Design the seat that ties a robot's folding torso to its base. Datum: the torso's vertical axis, x forward.

The yaw actuator hangs below the seat. It has an 86 mm nose, a 110 mm flange and eight M5 threads on a 100 mm circle, the first 22.5° from the x axis. The part that it turns is 117 mm across and passes 1 mm above the seat's top face, so nothing may stand proud there.

The seat rests on the base's upper plate, which has a 112 mm hole for the actuator. Under that plate are four posts with M6 threads, at (-67, ±30) and (49, ±58). The base's front cover stands 65 mm ahead of the axis.

The torso can put a tilting moment of 261 N m on the seat, in any direction. Six a year.

The moment decides this part. Sideways it loads the posts at y = ±58 most: 261 x 0.058 / (2 x (0.030² + 0.058²)) = 1.8 kN each. Acting diagonally, it puts 2.1 kN on one of them. The lever from such a post to the actuator's flange is 21 mm, so 8 mm of 6061, taken over a width of 60 mm, sees about 69 MPa. That is well inside what 6061-T6 bears.

It is a flat plate, so it is laser-cut, 138 mm square. The bore and the screw holes are then milled in one set-up, because the bore centres the torso: 86.1 mm for the 86 mm nose.

The plate's middle lies 8 mm behind the axis. Its front edge is then at 61 mm, 4 mm short of the cover, and still leaves 12 mm beyond the front screws' centres.

The eight M5 screws go in from the top and are countersunk, which leaves the 1 mm gap free. The M6 heads lie outside the turning part.

The model, in CadQuery:

```python
"""Torso bed, drawn upside down: the origin is on the torso's axis, 0.5 above the seat's top face; x points forward, y to the right and z down."""

import cadquery as cq

CLEARANCE = {2: 2.4, 2.5: 2.9, 3: 3.4, 4: 4.5, 5: 5.5, 6: 6.6}
SUNK_HEAD = {3: 6.72, 4: 8.96, 5: 11.2}  # ISO 10642
SEAM = 0.5  # half the gap at a joint or between covers
PILOT_PLAY = 0.1  # between a pilot and its bore
ACT_PCD = 100
ACT_SCREWS = 8
WEB = 8  # the wall that an actuator or its output is bolted to
ACT_Z = SEAM + WEB
NOSE_D = 86
BED_POSTS = ((-67, 30), (-67, -30), (49, 58), (49, -58))  # about the torso's axis

HALF_STEP = 180 / ACT_SCREWS


def actuator_seat(body):
    """Pilot bore and screw holes in the wall that carries an actuator, which lies between z = SEAM and ACT_Z."""
    bore = NOSE_D + PILOT_PLAY
    return (
        body.faces("<Z")
        .workplane(origin=(0, 0, SEAM))
        .cskHole(bore, bore + 1, 90)
        .faces("<Z")
        .workplane(origin=(0, 0, SEAM))
        .polarArray(ACT_PCD / 2, HALF_STEP, 360, ACT_SCREWS)
        .cskHole(CLEARANCE[5], SUNK_HEAD[5], 90)
    )


bed = (
    cq.Workplane("XY", origin=(0, 0, SEAM))
    .center(-8, 0)
    .rect(138, 138)
    .extrude(WEB)
    .edges("|Z")
    .fillet(10)
)
bed = actuator_seat(bed)
bed = (
    bed.faces(">Z")
    .workplane(origin=(0, 0, ACT_Z))
    .pushPoints(BED_POSTS)
    .hole(CLEARANCE[6])
)

result = bed
```
